The part is the worm of a cleaning robot's pad drive, between a small motor and an acetal wheel.

Distances are from the motor's face, along the common axis.
- Wheel: 36 teeth, normal module 1, 20 degrees, pitch diameter 36.46 mm. Its centre is at 26.5 mm, 21.38 mm off the axis. One turn of the worm moves it by one tooth, with a right-handed thread.
- Two shielded ball bearings 683 (3 x 7 x 3 mm), at 13 to 16 mm and 37 to 40 mm, are held by their outer rings. They must take the thrust both ways.
- Coupling: a slot 2.12 mm wide in a 3.1 mm round, from 7.2 to 11 mm. It drives but gives no axial hold.
- Room: 10 mm across between the bearings; the shaft may reach 40.9 mm.
- Peak load: 24 mN m, and 26 N of thrust, both ways. Up to 12,000 rpm.
- Grease.
- 100,000 a year.

With the centre distance fixed, the pitch diameter comes out at 2 x 21.38 - 36.46 = 6.3 mm, and the lead angle at 9.1 degrees. The thread is 8.3 mm over its tips and 12 mm long.

C360 brass cuts freely, takes a smooth flank and runs well on acetal. The whole shaft is turned from bar, with the thread cut by a 40 degree form tool, so thread and journals share one axis. That matters at 12,000 rpm.

The journals are 2.98 mm and are set in the bearings with retaining compound. Next to them the shaft steps up to 3.7 mm. These shoulders rest on the inner rings and lead the 26 N into one bearing or the other.

At the motor end, two milled flats leave a tang 2 mm thick and 3.8 mm long. It slides in the coupling's slot, so no thrust reaches the motor.

The model, in build123d:

```python
"""Worm."""

import math
from build123d import *

WORM_M = 1
WORM_PITCH_D = 6.3
BACKLASH = 0.15
LEAD_ANGLE = math.degrees(math.asin(WORM_M / WORM_PITCH_D))
WORM_LEAD = math.pi * WORM_M / math.cos(math.radians(LEAD_ANGLE))
BEARING_BORE = 3
BEARING_W = 3
BEARING_SPAN = 21
THREAD_L, WORM_NECK_D, JOURNAL_D, TANG_T = 12, 3.7, BEARING_BORE - 0.02, 2  # turned journals, set in their bearings with retaining compound
MESH = 26.5  # from the motor's face, like the next two lines
BEARINGS = [MESH - BEARING_SPAN / 2 - BEARING_W, MESH + BEARING_SPAN / 2]
WORM_START, TANG_END, WORM_END = 7.5, 11.3, BEARINGS[1] + BEARING_W + 0.3
STANDING = (Align.CENTER, Align.CENTER, Align.MIN)


def turned(*profile):
    """A solid of revolution about z from (radius, z) corners."""
    return Solid.revolve(Face(Wire.make_polygon([(r, 0, z) for r, z in profile])), 360, Axis.Z)


def worm_groove():
    """Radius of the root, radius of the tip, and the groove's width at the root."""
    root, tip = WORM_PITCH_D / 2 - 1.25 * WORM_M, WORM_PITCH_D / 2 + WORM_M
    return root, tip, WORM_LEAD / 2 + BACKLASH / 2 - 2.5 * WORM_M * math.tan(math.radians(20))


def worm_profile():
    """The turned outline as (diameter, z), from the tang to the far journal."""
    near, far, tip = BEARINGS[0] + BEARING_W, BEARINGS[1], WORM_PITCH_D + 2 * WORM_M
    start, end = MESH - THREAD_L / 2, MESH + THREAD_L / 2
    return [(JOURNAL_D - 0.6, WORM_START), (JOURNAL_D, WORM_START + 0.3), (JOURNAL_D, near), (WORM_NECK_D, near), (WORM_NECK_D, start), (tip, start),
            (tip, end), (WORM_NECK_D, end), (WORM_NECK_D, far), (JOURNAL_D, far), (JOURNAL_D, WORM_END - 0.3), (JOURNAL_D - 0.6, WORM_END)]


def make_worm():
    """Right-handed, one start; z runs from the motor's face. Its shoulders lead the thrust into a ball bearing each way."""
    root, tip, width = worm_groove()
    spread = (tip + 0.2 - root) * math.tan(math.radians(20))
    with BuildPart() as groove:
        with BuildSketch(Plane.XZ):
            Polygon((root, -width / 2), (tip + 0.2, -width / 2 - spread), (tip + 0.2, width / 2 + spread), (root, width / 2), align=None)
        sweep(path=Edge.make_helix(WORM_LEAD, WORM_LEAD, root), is_frenet=True)
    with BuildPart() as worm:
        add(turned((0, WORM_START), *[(d / 2, z) for d, z in worm_profile()], (0, WORM_END)))
        for k in range(-2, 3):
            add(groove.part.moved(Pos(Z=MESH + (k - 0.5) * WORM_LEAD)), mode=Mode.SUBTRACT)
        with Locations(*[(0, s * (TANG_T / 2 + 1), WORM_START) for s in (1, -1)]):
            Box(JOURNAL_D, 2, TANG_END - WORM_START, align=STANDING, mode=Mode.SUBTRACT)
    return worm.part


result = make_worm() if callable(make_worm) else make_worm
```
